This plate bolts a valve positioner to its bridge and distributes air at up to 6 bar; 2,000 a year. Origin: shaft axis at the mounting face, z inward. Bridge: four M6 on a 50 mm circle, at 45°. Bearing cartridge: 14 mm body, 16 mm collar seated at z 4 with flats 14.6 apart, 24 mm washer and 17 mm nut from z 14. A sealed box covers x −96.5 to 28.5, y ±40, 1 mm off, on 4 mm sponge: M4 at (−80.5, ±25.5), (19.5, ±31), 3 mm pins at (−22, ±28). Sensor: M3 at (−23, ±7). Fill valve at (−45, 4), vent valve at (−61.5, 22): inlet y −4, outlet y +4, 3x1 O-rings, M3 at (±10.5, 2), pegs 1.8 mm at (±10, −5) and (±7, −5). G1/8 ports: supply and work at the −x end, y 0 and 18; exhaust, +y side, x −61.5.

The air has to get from three ports to two valves, so the plate becomes the manifold, with galleries from two edges and a riser to each valve port. Supply runs in at y 0 to the fill valve. A cross gallery at x −45, tapped M5 for a plug, joins that valve's outlet to the work gallery at y 18, which also feeds the vent valve.

At 20 mm thick, it keeps 3.5 mm of metal between a G1/8 thread and the sponge's groove. I mill it from 6061-T6 plate, which has no casting pores to leak at 6 bar, and anodise it.

The valve rings lie in counterbores 0.75 deep, squeezed 25 %. The sponge sits in a 1.6 mm groove, so the 1 mm gap presses it from 4 to 2.6. Two flats stop the cartridge turning, and a 26 mm well takes its washer and nut. Four pockets, 17 deep, take out about 110 g and leave a 3 mm floor.

The part in CadQuery (millimetres):

```python
"""Rear plate. Mounting face and air manifold."""

import math
import cadquery as cq

M3, M4, M5, M6 = (3, 0.5, 2.5), (4, 0.7, 3.3), (5, 0.8, 4.2), (6, 1, 5)
G1_8 = (9.73, 0.907, 8.8)  # ISO 228
DRILL_POINT = 118
EDGE_BREAK = 0.3
LENGTH, WIDTH, CORNER_R = 125, 80, 5
HINGE_END = 28.5
PORT_END = HINGE_END - LENGTH
MID_X = HINGE_END - LENGTH / 2
PLATE_T = 20
MOUNT_CIRCLE = 50  # VDI/VDE 3845, ISO 5211 F05
MOUNT_HOLES = [(MOUNT_CIRCLE / 2 * math.cos(math.radians(a)), MOUNT_CIRCLE / 2 * math.sin(math.radians(a))) for a in range(45, 360, 90)]
MOUNT_TAP = (12.5, 14.5)  # 10 of full thread
OPENING_D = 17.2
WELL_D, WELL_DEPTH = 26, 6  # room for the cartridge nut and its socket
POCKETS = [((-51.5, -20), (47, 28)), ((-33.5, 23), (13, 22)), ((0, -24.5), (24, 19)), ((0, 24.5), (24, 19))]  # (centre, size); they save weight
POCKET_R, POCKET_DEPTH = 5.5, 17
BODY_SCREWS = [(x, side * y) for x, y in ((-80.5, 25.5), (19.5, 31)) for side in (-1, 1)]  # they hold the sealed box; a key reaches all four past the circuit board inside it
BODY_SCREW_TAP = (9, 10.5)
DOWELS = [(-22, -28), (-22, 28)]
DOWEL_D = 3
DOWEL_SEAT = 4.5
PORT_Z = PLATE_T / 2
SUPPLY_Y, WORK_Y, EXHAUST_X = 0, 18, -61.5
PORT_TAP = (8.7, 10)  # G1/8
CROSS_X = -45
GALLERY_D, RISER_D = 4.5, 2
PLUG_THREAD = 9
VALVE_PORTS = 8
VALVE_EARS = [(-10.5, 2), (10.5, 2)]  # screw holes, off centre to keep 2 of metal to the galleries
FILL_PEGS, VENT_PEGS = [(-10, -5), (10, -5)], [(-7, -5), (7, -5)]  # they locate each valve, and neither fits the other's place
PEG_HOLE = (2, 2)
VALVES = [(CROSS_X, SUPPLY_Y + VALVE_PORTS / 2), (EXHAUST_X, WORK_Y + VALVE_PORTS / 2)]  # fill, vent
RISERS = [(x, y + side * VALVE_PORTS / 2) for x, y in VALVES for side in (-1, 1)]
VALVE_SCREWS = [(x + u, y + v) for x, y in VALVES for u, v in VALVE_EARS]
PEG_HOLES = [(x + u, y + v) for (x, y), pegs in zip(VALVES, (FILL_PEGS, VENT_PEGS)) for u, v in pegs]
VALVE_SCREW_TAP = (7, 8.5)
END_GALLERIES = [(y, CROSS_X - PORT_END) for y in (SUPPLY_Y, WORK_Y)]  # (Y, depth)
SIDE_GALLERIES = [(x, WIDTH / 2 - y - VALVE_PORTS / 2) for x, y in VALVES]  # (X, depth)
RING_SEAT_D = 5.1
RING_SEAT_DEPTH = 0.75
PLATE_GROOVE, PLATE_GROOVE_DEPTH = (1, 4.2), 1.6  # (from, to), measured in from the plate's edge
COLLAR_T = 4
COLLAR_FLATS, FLATS_Z, FLATS_PLAY, FLATS_SEAT_D, FLATS_SEAT_R = 14.6, 2, 0.2, 16.6, 3.2  # two flats under the collar's rim key the cartridge to the plate
CARTRIDGE_D = 14
BRACKET_SCREWS = [(-23, -7), (-23, 7)]
BRACKET_SCREW_TAP = (8, 9.5)


def point_length(d):
    """Height of a twist drill's cone."""
    return d / 2 / math.tan(math.radians(DRILL_POINT / 2))


def revolved(*corners):
    """A section (radius, z), revolved about Z."""
    return cq.Workplane("XZ").polyline(corners).close().revolve(360, (0, 0, 0), (0, 1, 0))


def drilled(d, depth):
    """The room of a drilled hole, from z = 0 down."""
    return revolved((0, 0), (d / 2, 0), (d / 2, -depth), (0, -depth - point_length(d)))


def mouth(d):
    """The chamfer that leads into a hole."""
    return revolved((0, 0), (d / 2 + EDGE_BREAK, 0), (d / 2, -EDGE_BREAK), (0, -EDGE_BREAK))


def tapped(thread, length, depth):
    """The room of a blind hole that is drilled to a depth, chamfered, and tapped over a length."""
    d, _, pilot_d = thread
    return revolved((0, 0), (d / 2 + EDGE_BREAK, 0), (d / 2, -EDGE_BREAK), (d / 2, -length), (pilot_d / 2, -length),
                    (pilot_d / 2, -depth), (0, -depth - point_length(pilot_d)))


def rounded_block(length, width, height, r):
    """A block with rounded upright edges, standing on z = 0."""
    return cq.Workplane().box(length, width, height, centered=(True, True, False)).edges("|Z").fillet(r)


def plate_band(outer, inner, height):
    """A band between two lines that run inset from the plate's edge."""
    outside, inside = [rounded_block(LENGTH - 2 * inset, WIDTH - 2 * inset, height, CORNER_R - inset) for inset in (outer, inner)]
    return outside.cut(inside).translate((MID_X, 0, 0))


def key_seat():
    """The room in the collar's opening, with two flats that stop the cartridge from turning."""
    flats = cq.Workplane().rect(COLLAR_FLATS + FLATS_PLAY, 2 * OPENING_D).extrude(COLLAR_T)
    return cq.Workplane().circle(FLATS_SEAT_D / 2).extrude(COLLAR_T).intersect(flats).edges("|Z").fillet(FLATS_SEAT_R)


def at_places(hole, places, z=0):
    """Copies of a hole at points of a level plane."""
    return cq.Workplane(origin=(0, 0, z)).pushPoints(places).eachpoint(lambda loc: hole.val().moved(loc), True)


def on_port_end(hole, y, z):
    return hole.val().moved(cq.Location(cq.Plane((PORT_END, y, z), (0, -1, 0), (-1, 0, 0))))


def on_silencer_side(hole, x):
    return hole.val().moved(cq.Location(cq.Plane((x, WIDTH / 2, PORT_Z), (1, 0, 0), (0, 1, 0))))


plate = (
    rounded_block(LENGTH, WIDTH, PLATE_T, CORNER_R)
    .faces("|Z").edges().chamfer(EDGE_BREAK)
    .translate((MID_X, 0, 0))
)

# Seat of the bearing cartridge
bore, floor = CARTRIDGE_D / 2, PLATE_T - WELL_DEPTH
plate = (
    plate
    .cut(cq.Workplane().circle(OPENING_D / 2).extrude(FLATS_Z + FLATS_PLAY))
    .cut(key_seat())
    .cut(revolved((0, COLLAR_T), (bore + EDGE_BREAK, COLLAR_T), (bore, COLLAR_T + EDGE_BREAK), (bore, floor), (WELL_D / 2, floor),
                  (WELL_D / 2, PLATE_T), (0, PLATE_T)))
)
mount_hole = tapped(M6, *MOUNT_TAP).rotate((0, 0, 0), (1, 0, 0), 180)
plate = plate.cut(at_places(mount_hole, MOUNT_HOLES))

# Inner face
for (x, y), (length, width) in POCKETS:
    plate = plate.cut(rounded_block(length, width, POCKET_DEPTH, POCKET_R).translate((x, y, PLATE_T - POCKET_DEPTH)))
plate = plate.cut(plate_band(*PLATE_GROOVE, PLATE_GROOVE_DEPTH).translate((0, 0, PLATE_T - PLATE_GROOVE_DEPTH)))
ring_seat = cq.Workplane().circle(RING_SEAT_D / 2).extrude(-RING_SEAT_DEPTH)
for places, hole in ((BODY_SCREWS, tapped(M4, *BODY_SCREW_TAP)), (VALVE_SCREWS, tapped(M3, *VALVE_SCREW_TAP)),
                     (BRACKET_SCREWS, tapped(M3, *BRACKET_SCREW_TAP)), (DOWELS, drilled(DOWEL_D, DOWEL_SEAT)), (DOWELS, mouth(DOWEL_D)),
                     (PEG_HOLES, drilled(*PEG_HOLE)), (PEG_HOLES, mouth(PEG_HOLE[0])),
                     (RISERS, drilled(RISER_D, PLATE_T - PORT_Z)), (RISERS, mouth(RING_SEAT_D)), (RISERS, ring_seat)):
    plate = plate.cut(at_places(hole, places, PLATE_T))

# Ports and galleries
for y, depth in END_GALLERIES:
    plate = plate.cut(on_port_end(tapped(G1_8, *PORT_TAP), y, PORT_Z))
    plate = plate.cut(on_port_end(drilled(GALLERY_D, depth), y, PORT_Z))
(_, cross_depth), (_, exhaust_depth) = SIDE_GALLERIES
plate = (
    plate
    .cut(on_silencer_side(tapped(M5, PLUG_THREAD, cross_depth), CROSS_X))
    .cut(on_silencer_side(tapped(G1_8, *PORT_TAP), EXHAUST_X))
    .cut(on_silencer_side(drilled(GALLERY_D, exhaust_depth), EXHAUST_X))
)

result = plate
```
